Four legs carry a 3.28 kg drone that lands on concrete and in water, which makes 80 a year. Measured from the drone's axis and the ground, each bolts under a flat ear at height 126 that ends at radius 88 and has a 6.5 mm hole at radius 76 and four 3.4 mm holes round it, 13 mm apart radially and 21 mm across; its foot stands at radius 195, in the 59 mm gap between two propeller discs. A landing at 1 m/s brings 108 N up through the foot, and a harder one must break the leg before the ear, which bears about 270 N there. One leg also carries a 20 × 6 mm water sensor near the ground, whose 1.6 mm lead must reach the top of the ear, and all four should be alike.

The leg has to bend at 108 N and break well before 270 N, so it is one curved beam in PA12. It is printed lying on its side, which lets it bend along the layers.

It is about 16 mm deep at the root, and narrows from 14 mm wide at the ear's end to 10 mm at the foot. At the first of its three slots the moment is 108 N × 97 mm = 10.5 N m, about 20 MPa as a beam. With the slots and the curve I estimate that it breaks at 170 to 200 N, still to be tested.

A 28 × 24 mm pad, 4 mm thick, spreads the four screws' pull under the ear. A 6 mm peg locates the leg, and a 2.2 mm hole through it takes the sensor's lead up. The lead crosses the shin in a second hole and lies in a 2.4 mm groove along the lower edge. Every leg has these, so there is one part to stock.

The part in CadQuery (millimetres):

```python
"""Leg. Drawn on +x of the drone's axis, its foot on z = 0."""

import cadquery as cq

TUB_Z, TUB_H = 70, 56
BAND_Z = TUB_Z + TUB_H
M3_CLEAR = 3.4
LEAD_IN = 0.5
EAR_END = 88
EAR_CORNER = 3
LEG_W, SHIN_W, LEG_EDGE = 14, 10, 2  # it narrows evenly from the ear's end to the foot
LEG_BACK = [(88, 126), (104, 124), (128, 116), (152, 101), (170, 80), (182.5, 56), (190.5, 35)]
LEG_BELLY = [(88, 110), (100, 108.5), (122, 102), (142, 90.5), (159, 72), (172, 51), (181, 31)]
FOOT_R, FOOT_L, FOOT_W, FOOT_T = 195, 14, 12, 3
ANKLE = 9  # along the floor
LEG_ROOT, LEG_PAD_W, LEG_PAD_T, LEG_PAD_BLEND = 64, 28, 4, 9
LEG_SCREWS_R, LEG_SCREW_PITCH = 76, (13, 21)
LEG_PEG_D, LEG_PEG_H = 6, 3
LEG_WINDOWS = [(98, 117.5, -10), (113, 113.5, -20), (127, 108, -29)]  # radius, height, slope
LEG_WINDOW = (10, 4)
LEAD_WAY = 2.2
LEAD_GROOVE_W, LEAD_GROOVE_SHIFT = 2.4, (1.5, 2)  # its groove's floor is the leg's lower edge, shifted out and up
SENSOR_Z = 17


def shin_place():
    """Where the water sensor sits on the straight back of the shin: z points off the leg, x up along it."""
    top, bottom = cq.Vector(LEG_BACK[-1][0], 0, LEG_BACK[-1][1]), cq.Vector(FOOT_R + ANKLE / 2, 0, FOOT_T)
    up = (top - bottom).normalized()
    return cq.Plane(bottom + up * ((SENSOR_Z - FOOT_T) / up.z), up, cq.Vector(up.z, 0, -up.x))


heel, toe = (FOOT_R - ANKLE / 2, FOOT_T), (FOOT_R + ANKLE / 2, FOOT_T)
root = (LEG_ROOT, LEG_BELLY[0][1])
back_tangents = [(1, 0), (toe[0] - LEG_BACK[-1][0], toe[1] - LEG_BACK[-1][1])]
belly_tangents = [(1, 0), (heel[0] - LEG_BELLY[-1][0], heel[1] - LEG_BELLY[-1][1])]

leg = (
    cq.Workplane("XZ")
    .spline(LEG_BACK, tangents=back_tangents)
    .lineTo(*toe)
    .lineTo(*heel)
    .lineTo(*LEG_BELLY[-1])
    .spline(LEG_BELLY, tangents=belly_tangents)
    .moveTo(*LEG_BELLY[0])
    .lineTo(*root)
    .lineTo(LEG_ROOT, BAND_Z)
    .lineTo(*LEG_BACK[0])
    .wire()
    .extrude(LEG_W, both=True)
)

# the narrowing sides, drawn well past both ends of the leg
run, narrowing = 2 * (FOOT_R - EAR_END), LEG_W - SHIN_W
wide, narrow = LEG_W / 2 + narrowing, LEG_W / 2 - narrowing
sides = (
    cq.Workplane("XY")
    .polyline([(EAR_END - run, -wide), (EAR_END + run, -narrow), (EAR_END + run, narrow), (EAR_END - run, wide)])
    .close()
    .extrude(BAND_Z + 10)
)
leg = leg.intersect(sides)
leg = (
    leg.edges()
    .filter(lambda e: abs(e.Center().y) > 1 and e.Center().x > LEG_ROOT + 1 and e.Center().z > FOOT_T + 1)
    .fillet(LEG_EDGE)
)

for r, z, slope in LEG_WINDOWS:
    leg = leg.cut(cq.Workplane("XZ", origin=(r, 0, z)).slot2D(*LEG_WINDOW, slope).extrude(LEG_W, both=True))

# groove for the water sensor's lead
low = ((3 * heel[0] + LEG_BELLY[-1][0]) / 4, (3 * heel[1] + LEG_BELLY[-1][1]) / 4)
inner = LEG_SCREWS_R - 2 * LEAD_WAY
groove = (
    cq.Workplane("XZ", origin=(LEAD_GROOVE_SHIFT[0], 0, LEAD_GROOVE_SHIFT[1]))
    .spline(LEG_BELLY, tangents=belly_tangents)
    .lineTo(*low)
    .lineTo(inner, low[1])
    .lineTo(inner, root[1])
    .close()
    .extrude(LEAD_GROOVE_W / 2, both=True)
)
leg = leg.cut(groove)

foot = cq.Workplane("XY", origin=(FOOT_R, 0, 0)).rect(FOOT_L, FOOT_W).extrude(FOOT_T).edges("|Z").fillet(3)
leg = leg.union(foot)

# pad under the ear
pad = (
    cq.Workplane("XY", origin=((LEG_ROOT + EAR_END) / 2, 0, BAND_Z))
    .rect(EAR_END - LEG_ROOT, LEG_PAD_W)
    .extrude(-LEG_PAD_T)
    .edges("|Z")
    .fillet(EAR_CORNER)
)
leg = leg.union(pad)

# the pad runs out into the leg's sides
drop = 1.5
blend = (
    cq.Workplane("YZ", origin=(EAR_END, 0, BAND_Z))
    .moveTo(0, -LEG_PAD_T / 2)
    .rect(LEG_PAD_W - 2 * EAR_CORNER, LEG_PAD_T)
    .workplane(offset=LEG_PAD_BLEND)
    .moveTo(0, -(LEG_PAD_T + drop) / 2)
    .rect(SHIN_W, LEG_PAD_T - drop)
    .loft()
)
leg = leg.union(blend)

# locates the leg
peg = (
    cq.Workplane("XY", origin=(LEG_SCREWS_R, 0, BAND_Z))
    .circle(LEG_PEG_D / 2)
    .extrude(LEG_PEG_H)
    .faces(">Z")
    .edges()
    .chamfer(LEAD_IN)
)
leg = leg.union(peg)

leg = (
    leg.copyWorkplane(cq.Workplane("XY", origin=(LEG_SCREWS_R, 0, BAND_Z + LEG_PEG_H)))
    .hole(LEAD_WAY, LEG_PEG_H + BAND_Z - LEG_BELLY[0][1] + 1)
    .copyWorkplane(cq.Workplane("XY", origin=(LEG_SCREWS_R, 0, BAND_Z)))
    .rarray(*LEG_SCREW_PITCH, 2, 2)
    .hole(M3_CLEAR, LEG_PAD_T + 1)
)

# the sensor's lead crosses the shin
leg = leg.copyWorkplane(cq.Workplane(shin_place())).hole(LEAD_WAY, 2 * ANKLE)

result = leg
```
